The last pinion before a servo's output wheel, and the most heavily loaded: its teeth deliver 1.4 N m at stall, a third of that in normal work, at up to 165 rpm both ways. It runs greased on a fixed, hardened 2 mm post.

Measured in mm up from the deck, it sits between a steel hub 3 across at 3.0 and a fixed aluminium boss 4.5 across at 7.8. It needs about 0.1 of end play.

It drives a wheel of 42 teeth, module 0.4, 20 degrees, shift +0.05, at 2.8 : 1. That wheel's axis is 11.6 away and its face runs from 2.3 to 5.8. A hardened wheel, 6.2 to 7.7, drives it through a 6.2 hole with fifteen slots cut out to 6.48 across. On the other side a drum of 4.75 radius turns 9.15 away. We need 5,000 a year.

At stall the teeth push with 1.4 / 0.003 = 467 N, so the pinion uses all the height there is. It is 4.7 mm long, and 2.8 mm of its teeth engage the output wheel. Fifteen teeth with a +0.45 shift give strong roots and a 7.16 mm outside, 0.8 mm clear of the drum. The root stress at stall is estimated at 1,100 MPa, still to be tested, so the teeth are case-hardened 16MnCr5.

The teeth are hobbed from end to end. The top 1.5 mm is ground down to 6.5 mm to enter the wheel's slots, 0.02 mm tight. This stub stays soft, because the wheel's hole is hard and one side must yield. The full teeth below it stop the wheel.

The root circle is 5.36 mm, so the hub and the boss both bear on the plain end faces and no extra hubs are needed. The bore is 2.02 mm.

The model, in CadQuery:

```python
"""Third pinion, drawn upside down: height 0 is the stub's end, 7.7 above the deck, and +Z points down to the hub."""

from math import acos, cos, pi, radians, sin, tan
import cadquery as cq

EDGE = 0.15
PRESSURE_ANGLE, BACKLASH = 20, 0.015
MODULE, TEETH, SHIFT = 0.4, 15, 0.45
GEAR_BORE = 2.02
WHEEL_3_Z, WHEEL_3_T = 34.4, 1.5
PINION_1_TOP = 31.2
STUB_TIPS = 6.5

TIP_D = MODULE * (TEETH + 2 + 2 * SHIFT)
ROOT_D = MODULE * (TEETH - 2.5 + 2 * SHIFT)
LENGTH = WHEEL_3_Z + WHEEL_3_T - PINION_1_TOP


def polar(r, angle):
    return r * cos(angle), r * sin(angle)


def half_tooth(r):
    """Half the angle that a tooth spans at radius r."""
    a, pitch_r = radians(PRESSURE_ANGLE), MODULE * TEETH / 2
    thick = MODULE * (pi / 2 + 2 * SHIFT * tan(a)) - BACKLASH
    b = acos(min(1, pitch_r * cos(a) / r))
    return thick / (2 * pitch_r) + (tan(a) - a) - (tan(b) - b)


def teeth():
    """A gear's outline, with one tooth on +X; the tips reach just past the turned blank."""
    root, tip, step = ROOT_D / 2, (TIP_D + BACKLASH) / 2, 2 * pi / TEETH
    radii = [root + (tip - root) * k / 4 for k in range(5)]
    flank = [(r, half_tooth(r)) for r in radii]
    outline = cq.Workplane("XY").moveTo(*polar(root, -flank[0][1]))
    for k in range(TEETH):
        rising = [polar(r, k * step - half) for r, half in flank]
        falling = [polar(r, k * step + half) for r, half in reversed(flank)]
        outline = (
            outline.spline(rising[1:], includeCurrent=True)
            .threePointArc(polar(tip, k * step), falling[0])
            .spline(falling[1:], includeCurrent=True)
            .threePointArc(polar(root, (k + 0.5) * step), polar(root, (k + 1) * step - flank[0][1]))
        )
    return outline.close()


def pinion_profile():
    """From the stub's end, at height 0, to the other end, and back through the bore."""
    r, s, bore = TIP_D / 2, STUB_TIPS / 2, GEAR_BORE / 2
    return [
        (bore, EDGE),
        (bore + EDGE, 0),
        (s - EDGE, 0),
        (s, EDGE),
        (s, WHEEL_3_T),
        (r, WHEEL_3_T),
        (r, LENGTH - EDGE),
        (r - EDGE, LENGTH),
        (bore + EDGE, LENGTH),
        (bore, LENGTH - EDGE),
    ]


blank = cq.Workplane("XZ").polyline(pinion_profile()).close().revolve(360, (0, 0, 0), (0, 1, 0))

result = blank.intersect(teeth().extrude(LENGTH))
```
